This is the first reduction after the motor of a small floor robot: it takes drive from a 12-tooth pinion at 6,000 rpm and passes it to a 48-tooth wheel, slowing by 3.33 and helping the next stage to slow by 4. It turns on a fixed 2 mm steel pin between two seats 7.4 mm apart; measured from the lower seat, the motor pinion spans up to 4.0 mm at a centre distance of 13 mm, and the 48-tooth wheel spans 4.2 to 7.2 mm at 15 mm, with a 4.15 mm radius pinion below it on the same centre. All teeth are module 0.5 at 20 degrees, the motor's pinion is shifted by +0.3 and the 48-tooth wheel by -0.3, the motor stalls at 3 mN m, the box is greased, and 100,000 are made yearly.

The ratios and centres call for 40 teeth below and 12 above, and I mould them as one piece in acetal. Both sets of teeth then share one bore, and the gear runs on its pin without a bush.

A 12-tooth pinion would be undercut at 20 degrees. It needs a shift of (17 - 12) / 17 = 0.29, so it gets +0.3. The 40-tooth wheel gets -0.3 to suit the motor's pinion, and the centre distances stay standard. The wheel's tips reach 10.35 mm and clear the neighbouring pinion by 0.5 mm.

At stall the gear carries 3 x 3.33 = 10 mN m. That is 3.3 N on the small teeth, about 7 MPa over a 3 mm face.

The gear is 7.0 mm high, which leaves 0.4 mm of end play. Its bore is 2.15 mm, for free running. The wheel is cored to a 1.4 mm web with a rim of similar thickness, so these two cool evenly, which helps the wheel to stay round. The hub is 4.4 - 1.075 = 3.3 mm thick and cools last, so the mould must hold its pressure until the gate has set, and the first mouldings need a check for voids in the hub and for the size of the bore.

The part in CadQuery (millimetres):

```python
"""First gear. The wheel's underside is z = 0, which is 0.2 mm above the lower seat when the end play is shared evenly."""

import math
import cadquery as cq

LEAD_IN = 0.3
MODULE, SHIFT, BACKLASH, PRESSURE_ANGLE = 0.5, 0.3, 0.1, 20.0
STAGES = [(12, 40), (12, 48), (14, 50)]
GEAR_FACE = 3.0
GEAR_H = 7.0
GEAR_WEB = 1.4
PIN_D = 2.0
RUNNING = 0.15


def polar(r, degrees):
    return r * math.cos(math.radians(degrees)), r * math.sin(math.radians(degrees))


def flank(module, teeth, shift):
    """Radius and half angle of an involute tooth at its root, at the start and middle of its flank, and at its tip."""
    pitch, angle = module * teeth / 2, math.radians(PRESSURE_ANGLE)
    base, root, tip = pitch * math.cos(angle), pitch + module * (shift - 1.25), pitch + module * (shift + 1)
    involute = lambda r: math.tan(math.acos(base / r)) - math.acos(base / r)
    thickness = module * (math.pi / 2 + 2 * shift * math.tan(angle)) - BACKLASH * module / MODULE / 2
    half = lambda r: thickness / (2 * pitch) + involute(pitch) - involute(r)
    start = max(base, root + 0.3 * module)
    foot = (half(start) * start + 0.12 * module) / root
    return [(root, foot), *[(r, half(r)) for r in (start, (start + tip) / 2, tip)]]


def toothed(teeth, pinion, z=0.0):
    """A spur gear's outline. A pinion has a tooth toward -y, a wheel a gap toward +y."""
    points, step = flank(MODULE, teeth, SHIFT if pinion else -SHIFT), 360 / teeth
    at = lambda k, i, side: polar(points[i][0], (-90 if pinion else 90 + step / 2) + k * step + side * math.degrees(points[i][1]))
    outline = cq.Workplane("XY", origin=(0, 0, z)).moveTo(*at(0, 0, -1))
    for k in range(teeth):
        outline = (
            outline.lineTo(*at(k, 1, -1))
            .threePointArc(at(k, 2, -1), at(k, 3, -1))
            .lineTo(*at(k, 3, 1))
            .threePointArc(at(k, 2, 1), at(k, 1, 1))
            .lineTo(*at(k, 0, 1))
        )
        if k < teeth - 1:
            outline = outline.lineTo(*at(k + 1, 0, -1))
    return outline.close()


def wheel_blank(teeth):
    """A wheel on z = 0, cored from above to an even web."""
    rim = flank(MODULE, teeth, -SHIFT)[0][0] - GEAR_WEB
    core = (
        cq.Workplane("XZ")
        .polyline([(4.4, GEAR_FACE), (4.6, GEAR_WEB), (rim - 0.2, GEAR_WEB), (rim, GEAR_FACE)])
        .close()
        .revolve(360, (0, 0, 0), (0, 1, 0))
    )
    return toothed(teeth, False).extrude(GEAR_FACE).cut(core)


stage = 0

pinion = toothed(STAGES[stage + 1][0], True, GEAR_FACE).extrude(GEAR_H - GEAR_FACE)

result = (
    wheel_blank(STAGES[stage][1])
    .union(pinion)
    .faces("<Z")
    .workplane(origin=(0, 0, 0))
    .cskHole(PIN_D + RUNNING, PIN_D + RUNNING + 2 * LEAD_IN, 90)
)
```
